Upper cover of a round floor robot; 50,000 a year. Datum: robot's centre at floor level, nose at −y; mm.
- Chassis: eight 3.2 holes, upper faces z 56, head seats z 53.8, at (±45, −139), (118, −78), (−125, −79), (±147, 12.5), (±122, 85). Its wall before the bin, at y 47 and x −92 to 66, ends at z 72 and touches the cover.
- Top plate: a disc 292 across, 2 thick, lies on the cover and ends at z 77.
- Bumper, front half: flange inner edge R152.4, underside z 75.2 to 75.5; wall inside R162.5, with a radius of 2 between them; moves back 4.
- Wheel covers: up to z 72.9 at x ±100 to ±140, y −66 to 15.
- Bin: slides out rearward, top z 70.6; at z 69 its sides stand 0.58 inside the lines that run outward and rearward from (±68, 53.2) at 36.7° to x; its latch hooks behind the cover at y 160.7, z 71 to 74.
- Button: 20 across at (0, −131); its board's upper face is z 66, holes at x ±15.
- Infrared boards: five, upright in grooves at R148, to be kept down by the cover; upper ends z 68 at ±13.3° and ±39.5° from the nose, and z 69.2 at 52° on the right.
- Sounder: at (42, −84.5), top z 63.8.
- Exhaust leaves at the left, y 27 to 58, z 48 to 68. Power switch at the right, y 30, z 48.
- Load: a 60 kg person's foot. Indoor use.

The cover is one PC-ABS injection moulding, tough enough for knocks and stiff enough to carry posts and skirt together.

The plate's upper face is at z 75, so the 2 mm disc ends flush at 77. The plate is 3 mm thick inside R145. Over the wheel covers it is 2 mm, which leaves 0.1 to 0.5 mm above them. In front it continues as a ledge to R157.5, 1 mm short of the bumper's wall at full travel. A square upper edge would then touch the 2 mm radius in the bumper's corner, though, so the edge has a 0.5 mm chamfer, which clears that radius by 0.19 mm.

The rear skirt is 2 mm thick and drafted. It is cut away for the bin up to z 71, and the lip that remains above is what the latch hooks behind. The cut's sides lean in 0.53 mm by z 69, which would leave the bin only 0.05 mm on each side if they started on the lines from (±68, 53.2). Mouldings some 260 mm wide vary by more, and the bin could jam before it latches: each side of the cut therefore starts 0.5 mm outside its line, which leaves 0.55 mm.

Eight 6 mm posts reach down to z 56. A 9.5 mm screw spends 2.2 mm in the chassis and 7.3 mm in the post. Ten slots pass the exhaust.

The sprue stands at the centre and is drilled out to 6 mm, where the top disc hides it. Strength under the foot is to be tested on the closed body.

The part in FreeCAD (millimetres):

```python
"""Top shell."""

import math
import FreeCAD as App
import Part
from FreeCAD import Vector

DRAFT = 0.6
WALL = 3
PLAY = 0.3
PILOT = 2.3
POST = 6.0
PILOT_S = 1.8
POST_S = 5.0
LAND = 2.9
BODY_R = 163.5
HEIGHT = 77
TOP_LEDGE_R = 157.5
DECK_Z = 25.2
ROOF_Z, TOP_Z = 73, 75  # top shell's plate where it is relieved
TRIM_R, SPRUE_HOLE = 146, 6
SKIRT_Z = 19.4
WING_FRONT = ((140, 3.9), (170, 16.1))
SHELL_SCREWS = ((45, -139), (-45, -139), (118, -78), (-125, -79), (147, 12.5), (-147, 12.5), (122, 85), (-122, 85))
SHELL_POST_Z = 56
ROCKER = (-151.5, 30, 48)  # power switch
VENT_Y, VENT_Z = ((27, 41.5), (43.5, 58)), range(50, 67, 4)  # exhaust slots
SOUNDER, SOUNDER_HIGH = (42, -84.5), 3.7
BUTTON_Y, BUTTON_D, BUTTON_BOARD_Z, BUTTON_SCREW_X = -131, 20, 64.4, 15
BOARD_T = 1.6
BUMPER_LUG_Z = 31
IR_BOARD = (30, 10)
IR_R, IR_ANGLES, IR_WALL_ANGLE, IR_Z = 148, (13.3, -13.3, 39.5, -39.5), -52, 38
MAIN_BOARD_Z = 58.5
WELL = ((100, -63.8), (138, -63.8), (138, 19), (121, 19), (121, 39), (100, 39))
COVER_X = (100.4, 139.6)
SIDE_CASE_Z = (25.5, 27.1, 37.5, 39.2)  # levels of the side brush's gear case; the fifth infrared board stands on its lid, at the last
BIN_FRONT, BIN_FLARE = (68, 53.2), 36.7  # corner of the bay, and the angle at which its sides spread
BIN_Z = 68.6
LID_T = 2

SIDES = (1, -1)  # left, right
ORIGIN, X_AXIS, Z_AXIS = Vector(0, 0, 0), Vector(1, 0, 0), Vector(0, 0, 1)
SLOPE = math.tan(math.radians(DRAFT))


def toward(start, length, angle):
    return start[0] + length * math.cos(math.radians(angle)), start[1] + length * math.sin(math.radians(angle))


def bearing_of(a, b):
    return math.degrees(math.atan2(b[1] - a[1], b[0] - a[0]))


def bay_edge(length, back=0.0):
    return toward(toward(BIN_FRONT, length, BIN_FLARE), back, BIN_FLARE + 90)


def corners(points):
    """Each point with the directions to its two neighbours, and half the angle between them."""
    points = list(points)
    for before, p, after in zip(points[-1:] + points[:-1], points, points[1:] + points[:1]):
        a = Vector(before[0] - p[0], before[1] - p[1], 0).normalize()
        b = Vector(after[0] - p[0], after[1] - p[1], 0).normalize()
        yield p, a, b, a.getAngle(b) / 2


def outline(*points):
    """A closed outline; a third number rounds that corner."""
    bends = []
    for p, a, b, half in corners(points):
        at = Vector(p[0], p[1], 0)
        if len(p) > 2:
            radius = p[2]
            reach = radius / math.tan(half)
            middle = at + (a + b).normalize() * (radius / math.sin(half) - radius)
            bends.append([at + a * reach, middle, at + b * reach])
        else:
            bends.append([at])
    edges = []
    for bend, following in zip(bends, bends[1:] + bends[:1]):
        if len(bend) > 1:
            edges.append(Part.Arc(*bend).toShape())
        edges.append(Part.LineSegment(bend[-1], following[0]).toShape())
    return Part.Wire(edges)


def inset(points, by):
    """The points of a convex outline after all its sides have moved in."""
    moved = []
    for p, a, b, half in corners(points):
        step = (a + b).normalize() * (by / math.sin(half))
        moved.append((p[0] + step.x, p[1] + step.y, *[radius - by for radius in p[2:]]))
    return moved


def rect(x0, x1, y0, y1, radius=0):
    return [(x, y, radius)[:3 if radius else 2] for x, y in ((x0, y0), (x1, y0), (x1, y1), (x0, y1))]


def centred(at, wide, long, radius=0):
    return rect(at[0] - wide / 2, at[0] + wide / 2, at[1] - long / 2, at[1] + long / 2, radius)


def both_sides(*points):
    """An outline that is symmetric about x = 0, from its +x half."""
    return [*points, *[(-p[0], *p[1:]) for p in reversed(points)]]


def band(a, b, width):
    """A rib of that width along a line."""
    way = bearing_of(a, b)
    return [toward(p, width / 2, way + side) for p, side in ((a, -90), (b, -90), (b, 90), (a, 90))]


def mirrored(solid):
    return [solid, solid.mirror(ORIGIN, X_AXIS)]


def drafted(points, z0, z1, draft=DRAFT):
    """Extrusion from z0 to z1. The outline holds at z0, and the sides lean in toward z1 by the draft."""
    lean = abs(z1 - z0) * math.tan(math.radians(draft))
    start = outline(*points).translated(Vector(0, 0, z0))
    end = outline(*inset(points, lean)).translated(Vector(0, 0, z1))
    return Part.makeLoft([start, end], True, True)


def along_x(solid):
    """Turns a solid so that its (x, y) become (y, z), and its heights run along +x."""
    return solid.rotated(ORIGIN, Vector(1, 1, 1), 120)


def disc(radius, z0, z1, at=(0, 0)):
    return Part.makeCylinder(radius, z1 - z0, Vector(at[0], at[1], z0))


def turned(profile, at=(0, 0)):
    """A body of revolution from (radius, height) points."""
    face = Part.Face(outline(*profile)).rotated(ORIGIN, X_AXIS, 90)
    return face.revolve(ORIGIN, Z_AXIS, 360).translated(Vector(at[0], at[1], 0))


def posts(places, diameter, top, foot):
    """Drafted posts that have that diameter at their top."""
    r, depth = diameter / 2, foot - top
    return [Part.makeCone(r, r + depth * SLOPE, depth, Vector(x, y, top)) for x, y in places]


def cored(places, diameter, mouth, end, lead=0.3):
    """Core pins with a lead-in at the mouth. Pilot holes taper; deep seats and bores have draft up to a straight land at their end."""
    r, depth = diameter / 2, end - mouth
    if diameter in (PILOT, PILOT_S):
        wide, tail = r, [(r - depth * SLOPE, end)]
    else:
        wide, tail = r + (depth - LAND) * SLOPE, [(r, end - LAND), (r, end)]
    return [turned([(0, mouth - lead), (wide + 2 * lead, mouth - lead), (wide, mouth + lead), *tail, (0, end)], p) for p in places]


def skirt_openings():
    """Exhaust slots on the left, and the window of the power switch on the right"""
    vents = [along_x(drafted(rect(*y, z - 1.35, z + 1.35, 1), 166, 146)) for y in VENT_Y for z in VENT_Z]
    return [*vents, along_x(drafted(centred(ROCKER[1:], 17, 23, 2), -166, -154))]


def sound_holes():
    return [disc(0.9, ROOF_Z - 2, HEIGHT, p) for p in [SOUNDER, *[toward(SOUNDER, 3.1, 60 * k) for k in range(6)]]]


drilled = True

rim_z = BIN_Z + LID_T + 0.4

# Rear half: raised ring and skirt, cut away for the bin
shell = turned([(TRIM_R + 0.3, ROOF_Z), (TRIM_R + 0.3, HEIGHT), (BODY_R - 0.6, HEIGHT, 4), (BODY_R, SKIRT_Z), (BODY_R - 2, SKIRT_Z),
                (BODY_R - 2.6, TOP_Z, 2), (TRIM_R + 2.6, TOP_Z), (TRIM_R + 2.3, ROOF_Z)])
shell = shell.common(drafted(both_sides(*WING_FRONT, (170, 175)), SKIRT_Z, HEIGHT + 1, -DRAFT))
# 0.5 outside the bay's edges, since the draft leans in as much by the top
shell = shell.cut(drafted(both_sides(bay_edge(0, -0.5), bay_edge(120, -0.5), (164, 190)), SKIRT_Z - 1, rim_z))
ribs = mirrored(drafted(band((153.5, 10.3), (161.6, 13.6), 1.6), TOP_Z + 0.5, DECK_Z + PLAY, 0.52))
ribs += mirrored(drafted(band((155.5, -4), (155.5, 11.3), 1.8), ROOF_Z + 0.5, BUMPER_LUG_Z + 0.5, 0.52))  # screens the gap behind the bumper
shell = shell.multiFuse(ribs).removeSplitter()

# Plate, its ledge under the bumper's flange, and the rim round the trim plate
ledge = disc(TOP_LEDGE_R, ROOF_Z, TOP_Z).common(Part.makeBox(340, 182.5, TOP_Z - ROOF_Z, Vector(-170, -170, ROOF_Z)))
plate = disc(TRIM_R + 1, ROOF_Z, TOP_Z).fuse(ledge).removeSplitter()
# The ledge's chamfer of 0.5 clears the radius in the bumper's corner; it ends short of the skirt
bevel = turned([(TOP_LEDGE_R - 0.6, TOP_Z + 0.1), (TOP_LEDGE_R + 0.1, TOP_Z - 0.6), (TOP_LEDGE_R + 0.1, TOP_Z + 0.1)])
bevel = bevel.cut(Part.makeBox(340, 161, HEIGHT - ROOF_Z, Vector(-170, 9, ROOF_Z)))
plate = plate.cut(bevel)
cover_y = WELL[0][1] - 3
cover = Part.makeBox(170 - (COVER_X[0] - 1), 16 - cover_y, WALL, Vector(COVER_X[0] - 1, cover_y, ROOF_Z - 2))
backing = disc(TRIM_R - 1, TOP_Z - WALL, ROOF_Z)
backing = backing.cut([*mirrored(cover), disc(BUTTON_D / 2 + 2.5, ROOF_Z - 2, TOP_Z, (0, BUTTON_Y))])
rim = disc(TRIM_R + 2.1, TOP_Z, HEIGHT).cut(disc(TRIM_R + 0.3, TOP_Z - 1, HEIGHT + 1))
shell = shell.fuse(plate).removeSplitter()
shell = shell.fuse(backing).removeSplitter()
shell = shell.fuse(rim).removeSplitter()

# Guide ribs for the bin, ribs that keep the infrared boards in their grooves, and the sounder's chimney
details = []
for s in SIDES:
    guide = [(52, ROOF_Z), (52, BIN_Z + LID_T + 0.25), (124, BIN_Z + LID_T + 0.25), (130, ROOF_Z), (52, ROOF_Z)]
    details.append(Part.Face(Part.makePolygon([Vector(s * 60, y, z) for y, z in guide])).extrude(Vector(s * 1.4, 0, 0)))
for angles, foot in ((IR_ANGLES, IR_Z), ([IR_WALL_ANGLE], SIDE_CASE_Z[3])):
    rib = drafted(centred((0, -IR_R), 1.4, 5), ROOF_Z + 0.5, foot + IR_BOARD[0] * 0 + IR_BOARD[1] + PLAY) if False else \
        drafted(centred((0, -IR_R), 1.4, 5), ROOF_Z + 0.5, foot + IR_BOARD[0] + PLAY)
    details += [rib.rotated(ORIGIN, Z_AXIS, a) for a in angles]
chimney_z = MAIN_BOARD_Z + BOARD_T + SOUNDER_HIGH + 0.6
chimney_h = ROOF_Z - chimney_z
chimney_at = Vector(SOUNDER[0], SOUNDER[1], chimney_z)
chimney = Part.makeCone(5.8 - chimney_h * SLOPE, 5.8, chimney_h, chimney_at)
details.append(chimney.cut(Part.makeCone(4.4 + chimney_h * SLOPE, 4.4, chimney_h, chimney_at)))

# Posts for the chassis screws and the button board
details += posts(SHELL_SCREWS[:4], POST, SHELL_POST_Z, ROOF_Z + 1)
details += posts(SHELL_SCREWS[4:], POST, SHELL_POST_Z, TOP_Z)
places = [(s * BUTTON_SCREW_X, BUTTON_Y) for s in SIDES]
details += posts(places, POST_S, BUTTON_BOARD_Z + BOARD_T, ROOF_Z + 0.5)
shell = shell.multiFuse(details).removeSplitter()

openings = sound_holes()
openings += cored(SHELL_SCREWS, PILOT, SHELL_POST_Z, ROOF_Z)
openings += cored(places, PILOT_S, BUTTON_BOARD_Z + BOARD_T, ROOF_Z)
openings += cored([(0, BUTTON_Y)], BUTTON_D + 0.5, ROOF_Z, HEIGHT)
openings += skirt_openings()
if drilled:  # where the sprue stood
    openings.append(disc(SPRUE_HOLE / 2, ROOF_Z - 2, HEIGHT))

result = shell.cut(openings).removeSplitter()
Part.show(result)
```
